The pinion on the motor of a small servo starts the gear train. The shaft is 2 mm, knurled to 2.04 where the pinion goes, and ends 3.7 mm above the motor's mounting face.

It drives a brass wheel of 53 teeth, module 0.3, 20° pressure angle, profile shift −0.45, teeth thinned by 0.04 mm for backlash. The centres are 9.6 mm apart and the wheel lies 2.2 to 3.2 mm above the mounting face. The ratio wanted is 4.82:1.

Motor and pinion go in together through a 4.8 mm hole. The motor's own boss fills that hole to 1 mm above the mounting face, and there is a ceiling at 4.2 mm. Centres may vary by nearly 0.1 mm either way.

Stall torque is 11 mN·m and running speed about 16,500 rpm, in grease. We need 100,000 a year.

53 / 4.82 gives 11 teeth. At standard proportions so few would be undercut, so I shift the profile by +0.35. The tips are then 4.11 mm across and pass the 4.8 hole.

The two shifts add up to −0.1, which opens the mesh by 0.03 mm. The pinion's teeth are also thinned by 0.04, like the wheel's, so that the mesh doesn't bind when the centres come close: the play is 0.10 in all, and centres 0.1 close take up 0.07 of it.

Tooth force is only 11 / 1.65 = 6.7 N, so free-cutting brass C360 is enough. It is turned from bar and hobbed, and the bore is reamed to 2.00. The 2.04 knurl bites into it and carries the torque without a key. The wall under the tooth roots is 0.38 mm.

The pinion is 2.4 long, from 1.3 to 3.7 above the motor face. That covers the 1 mm wheel with room at both sides and gives the knurl length to hold. Both ends of the bore are chamfered 0.1 for the press.

The model, in CadQuery:

```python
"""Motor pinion. Its lower end is at z = 0, which is 1.3 above the motor's mounting face."""

from math import acos, cos, pi, radians, sin, tan
import cadquery as cq

MOTOR_PINION = (0.3, 11, 0.35, 0.04)
PRESSURE_ANGLE = 20
MOTOR_PINION_L = 2.4
BREAK = 0.1
MOTOR_SHAFT = 2


def tip_radius(gear):
    module, count, shift, _ = gear
    return module * (count / 2 + 1 + shift)


def teeth(gear):
    """Outline of involute teeth, the first tooth on +X. The flanks run straight inward below the base circle."""
    module, count, shift, backlash = gear
    pressure, pitch = radians(PRESSURE_ANGLE), module * count / 2
    base, root, tip = pitch * cos(pressure), pitch - module * (1.25 - shift), tip_radius(gear)
    thickness = module * (pi / 2 + 2 * shift * tan(pressure)) - backlash

    def flank(r, tooth, side):
        roll = acos(min(base / r, 1))
        a = 2 * pi * tooth / count + side * (thickness / (2 * pitch) + tan(pressure) - pressure - tan(roll) + roll)
        return r * cos(a), r * sin(a)

    middle = (base + tip) / 2
    outline = cq.Workplane("XY").moveTo(*flank(root, 0, -1))
    for k in range(count):
        outline = (
            outline.lineTo(*flank(base, k, -1))
            .threePointArc(flank(middle, k, -1), flank(tip, k, -1))
            .threePointArc(flank(tip, k, 0), flank(tip, k, 1))
            .threePointArc(flank(middle, k, 1), flank(base, k, 1))
            .lineTo(*flank(root, k, 1))
            .threePointArc(flank(root, k + 0.5, 0), flank(root, k + 1, -1))
        )
    return outline.close()


result = (
    teeth(MOTOR_PINION)
    .extrude(MOTOR_PINION_L)
    .faces(">Z")
    .workplane()
    .hole(MOTOR_SHAFT)
    .edges("%CIRCLE")
    .filter(lambda e: e.IsClosed())
    .chamfer(BREAK)
)
```
